- Bearing tube for the two pivots that join a demolition arm and its tilt link to the tool's bracket; one design for both places.
- Pin: 25 mm, in two flanged bronze bushes, 28 outside. Each goes 20 mm into the end and has a 1.5 mm flange.
- Bracket: its cheeks stand 130 mm apart inside, and the joint should have about 1 mm of end play in all.
- Welded into two side plates with 45.3 mm holes. The plates measure 88 mm over their outsides on the arm and 56 mm on the link.
- Load: up to 20 kN across the pin, reversing.
- Grease is fed into the space between the bushes.
- 300 a year.

130 mm between the cheeks, less two 1.5 mm flanges and 1 mm of play, gives a tube 126 mm long. It is 45 mm outside, to slip into the plates' holes, with a 28 mm bore right through. The bore holds a bush at each end, and the room round the pin between them is a store of grease.

In the link the tube stands out 35 mm beyond the plates. Half of 20 kN, at the bush's middle about 25 mm out, bends it with 250 Nm: 33 MPa in a 45/28 section. The 8.5 mm wall also stands the welding.

It is turned from S355, the same steel as the plates, so it welds without preheating. The bore is finished after welding, since the heat pulls it out of round and out of line. All four edges have 1 mm chamfers; those of the bore lead the bushes in.

The part in FreeCAD (millimetres):

```python
"""Long boss."""

import FreeCAD as App
import Part
from FreeCAD import Vector

BUSH_OD = 28
BOSS_D = 45
BOSS_LONG = 126


def sleeve(bore, outside, start, end, edge):
    """A ring with its four edges chamfered."""
    a, b = bore / 2, outside / 2
    base = Vector(0, 0, start)
    ring = Part.makeCylinder(b, end - start, base).cut(Part.makeCylinder(a, end - start, base))
    return ring.makeChamfer(edge, [e for e in ring.Edges if isinstance(e.Curve, Part.Circle)])


boss = sleeve(BUSH_OD, BOSS_D, -BOSS_LONG / 2, BOSS_LONG / 2, 1)

result = boss
Part.show(result)
```
